Pesticide falls from a 6 mm hole, 13 mm off the axis in the underside of a motor housing, and this part spins below it and throws it out as droplets. A 6 mm shaft with a flat 2.5 mm from its centre stands 13 mm out of that underside and has an M3 thread in its end; the motor gives 0.1 N m continuously. The part has to handle 4 L/min at 10,000 rpm, and reach a rim speed of at least 45 m/s at 14,000 rpm for fine mist at lower flow, in the open under a spraying drone; 200 are needed a year.

A rim speed of 45 m/s at 14,000 rpm needs at least 61.4 mm. I take 72 mm, which gives 53 m/s. Torque sets the upper limit: the vanes end at a radius of 32.5 mm, and 0.067 kg/s at 10,000 rpm takes 0.067 x 1,047 x 0.0325² = 0.074 N m.

Liquid lands in an open eye between radii of 6.5 and 18 mm. Eighteen vanes, 1.4 mm thick, bring it up to speed under a sloping ring that keeps it from flying up at the housing. The gap at the rim is about 3 mm.

Vanes closed in between two plates are slow to mill in one piece, so it is printed in PA12 and dipped in epoxy. At full speed the hoop stress in the rim is only about 1,000 x 53² = 2.8 MPa.

A D-shaped bore 10 mm deep takes the shaft's flat, and one M3 screw from below holds the disc, so it comes off quickly for cleaning.

The part in OpenSCAD (millimetres):

```openscad
// Atomizer disc. Liquid falls into the eye, and is flung out between the vanes.
// The origin is on the shaft's axis, 196 above the underside of the motor housing; z points up.

$fn = 180;

SPINDLE_D = 6;
DISC_D = 72;
DISC_TOP = -199;
DISC_BOTTOM = -213;
DISC_VANES = 18;
CLEAR_3 = 3.4;
eps = 0.01;

r = DISC_D / 2;

// The solid that these [radius, z] sweep about the z axis.
module spun(points) {
    rotate_extrude() polygon(points);
}

module vanes() {
    for (i = [0 : DISC_VANES - 1])
        rotate([0, 0, i * 360 / DISC_VANES])
            translate([26 - 13 / 2, -1.4 / 2, DISC_BOTTOM + 2 - eps])
                cube([13, 1.4, 5.2 + eps]);
}

module spindle_hole() {
    translate([0, 0, DISC_TOP - 10])
        linear_extrude(height = 10 + eps)
            difference() {
                circle(r = SPINDLE_D / 2 + 0.1);
                translate([2.6, -4]) square([2, 8]);  // the spindle's flat
            }
}

module disc() {
    difference() {
        union() {
            spun([[0, DISC_BOTTOM], [r - 3, DISC_BOTTOM], [r - 3, DISC_BOTTOM + 2],
                  [6.5, DISC_BOTTOM + 2], [6.5, DISC_TOP], [0, DISC_TOP]]);
            spun([[18, DISC_TOP], [20, DISC_TOP], [r, DISC_BOTTOM + 6.5],
                  [r, DISC_BOTTOM + 5], [18, DISC_BOTTOM + 7]]);
            vanes();
        }
        spindle_hole();
        translate([0, 0, DISC_BOTTOM - eps])
            cylinder(d = CLEAR_3, h = 4 + 2 * eps);
    }
}

disc();
```
